Under each rear corner of a tug's lift arm hangs one of these, holding the hinge bush. With the hinge axis as datum, the arm's rail has its underside 31 mm above and ends 20 mm to the rear. The rail is 40 mm wide, and the part's inner face is flush with the rail's inner face. A flanged bush with a 25 mm barrel, 19.8 mm long, is pressed in from that side. A gusset and an end plate are welded to the part's front and rear. The hinge load is 2.1 kN, mainly along the arm, and the arm swings 17.5°. Both hinges must line up across the finished arm. Quantity: 120 a year.

A block sawn from 20 mm thick S355 bar does this job: 45 mm along the arm and 53 mm high. The thickness supports the bush over its whole barrel.

The load acts 31 mm below the weld. That makes 65 Nm on a 45 × 20 mm section, or about 10 MPa, so the block is stiff rather than highly stressed. The bore leaves 7.5 mm of steel behind it, 9.5 mm below and 12.5 mm in front.

The rear face is flush with the rail's end, so one flat end plate can cover both.

The 25 mm bore is reamed after the arm is welded, each ear from its own side through a jig with two guide bushes. Bored earlier, the holes would move with the weld shrinkage and the pins would bind. Chamfers of 0.5 mm at both ends lead the bush in. The ear is powder coated with the arm, with the reamed bore plugged, as the film would narrow it by over 0.1 mm and spoil the bush's press fit.

The model, in build123d:

```python
"""Ear."""

from build123d import *

ARM_UNDER = 31
ARM_REAR = 20
EAR_W, EAR_T, EAR_UNDER = 45, 20, -22
HINGE_BUSH = 25


def outline(plane, corners):
    """A closed outline; a corner is (u, v), or (u, v, radius) if it is rounded."""
    corners = list(corners)
    if sum(a[0] * b[1] - a[1] * b[0] for a, b in zip(corners, corners[1:] + corners[:1])) < 0:
        corners.reverse()
    with BuildSketch(plane) as shape:
        Polygon(*[c[:2] for c in corners], align=None)
        for u, v, r in (c for c in corners if len(c) == 3):
            fillet(shape.vertices().sort_by_distance((u, v, 0))[0], r)
    return shape.sketch


def circles(plane, centres, d):
    with BuildSketch(plane) as shape:
        with Locations(*centres):
            Circle(d / 2)
    return shape.sketch


with BuildPart() as ear:
    extrude(outline(Plane.XY, [(ARM_REAR - EAR_W, EAR_UNDER), (ARM_REAR, EAR_UNDER), (ARM_REAR, ARM_UNDER), (ARM_REAR - EAR_W, ARM_UNDER)]), EAR_T / 2, both=True)
    extrude(circles(Plane.XY, [(0, 0)], HINGE_BUSH), EAR_T, both=True, mode=Mode.SUBTRACT)
    chamfer(ear.edges().filter_by(GeomType.CIRCLE), 0.5)

result = ear.part
```
